Holds the left gearmotor of a wheeled robot. Datum: the motor's axis, on the inner face of the side wall; x outward, y to the rear, z up.
- The gearbox lies inboard, 42 mm across, with a pilot 25 x 1.5 and four M4 on a 35 circle at 45°. Its screws go in from outboard; their heads, 7.6 x 2.2, have room in 8.8 mm holes in the wall and recesses 0.8 deep in the bearing housing.
- The wheel's bearing housing is outside the 2 mm wall. Its 24.98 mm spigot reaches 2 mm past the wall's inner face and must be in line with the gearbox. Four M4 screws come through on a 50 circle, 22° off level, and reach 4 mm inboard of that face.
- The floor's top is at z = −27, with 6 mm holes at x = −40 and −18, y = 19 and 35, reached from below only.
- Motor torque: 5 N m.
- The wheel brings 118 N upward at x = 44 and 71 N sideways at the ground, z = −90.
- Damp. 300 a year.

Gearbox and wheel bearings must share one axis, so both centre in a single 25 mm bore: the gearbox's pilot enters 1.5 mm from one side and the housing's spigot 2 mm from the other. That needs more than 3.5 mm of metal, and I take 4 mm steel. It also gives the housing's M4 screws 4 mm of thread, nearly six turns.

The wheel's load makes 118 × 0.044 + 71 × 0.09 = 11.6 N m. The plate lies flat against the wall, and a foot bent from it stands on the floor.

The foot lies behind the axis, from y = 11 to 43. Under the axis the gearbox reaches down to z = −21, into the bend, which ends at −19; at y = 11 it is already up at −17.9. Clinched M5 nuts in the foot let the screws come from below.

The blank is laser-cut and bent, its precise holes are finished in a jig, and it is zinc plated.

CAD program (CadQuery, mm):

```python
"""Left motor bracket. The origin is on the motor's axis, on the face that lies against the wall."""

import math
import cadquery as cq

TYRE_R = 90
AXLE_Z = TYRE_R
SHEET, PLATE = 2, 3  # inside bend radii equal the thickness
CLEAR = {2.5: 2.7, 3: 3.4, 4: 4.5, 5: 5.5}  # clearance hole for each screw
CLINCH = {3: (4.2, 6.3, 1.5), 4: (5.4, 7.9, 2), 5: (6.4, 8.7, 2)}  # self-clinching nuts: hole, body, height
BODY_X = 168
INNER_X = BODY_X - SHEET
KEEL_Z = 60
BRACKET_T = 4
PILOT_D = 25
GEARBOX_PCD = 35
BRACKET_R, BRACKET_FOOT_L, BRACKET_FOOT_Y = 30, 50, (11, 43)  # the foot lies behind the axis, so that its bend clears the gearbox
BRACKET_SCREWS = [(x, y) for x in (126, 148) for y in (19, 35)]
HOUSING_PCD, HOUSING_ANGLES = 50, (22, 158, 202, 338)


def polar(r, angle):
    return r * math.cos(math.radians(angle)), r * math.sin(math.radians(angle))


GEARBOX_SCREWS = [polar(GEARBOX_PCD / 2, a) for a in (45, 135, 225, 315)]
HOUSING_SCREWS = [polar(HOUSING_PCD / 2, a) for a in HOUSING_ANGLES]

sole, (near, far) = KEEL_Z + PLATE - AXLE_Z, BRACKET_FOOT_Y
root = sole + 2 * BRACKET_T

# foot and bend, the bend centred on (-bend, root)
bend = 2 * BRACKET_T
outer, inner = polar(bend, -45), polar(BRACKET_T, -45)
foot = (
    cq.Workplane("XZ")
    .workplane(offset=-near)
    .moveTo(-BRACKET_FOOT_L, sole)
    .lineTo(-bend, sole)
    .threePointArc((outer[0] - bend, outer[1] + root), (0, root))
    .lineTo(-BRACKET_T, root)
    .threePointArc((inner[0] - bend, inner[1] + root), (-bend, sole + BRACKET_T))
    .lineTo(-BRACKET_FOOT_L, sole + BRACKET_T)
    .close()
    .extrude(near - far)
)

# upright plate
plate = (
    cq.Workplane("YZ")
    .moveTo((far - BRACKET_R) / 2, (BRACKET_R + root) / 2)
    .rect(far + BRACKET_R, BRACKET_R - root)
    .moveTo(0, 0)
    .circle(PILOT_D / 2)
    .pushPoints(GEARBOX_SCREWS)
    .circle(CLEAR[4] / 2)
    .pushPoints(HOUSING_SCREWS)
    .circle(4 / 2)  # M4
    .extrude(-BRACKET_T)
    .edges("|X and >Z")
    .fillet(20)
    .edges("|X and <Z and <Y")
    .fillet(8)
)

clinch_holes = (
    cq.Workplane("XY", origin=(0, 0, sole))
    .pushPoints([(x - INNER_X, y) for x, y in BRACKET_SCREWS])
    .circle(CLINCH[5][0] / 2)
    .extrude(BRACKET_T)
)

result = foot.union(plate).cut(clinch_holes)
```
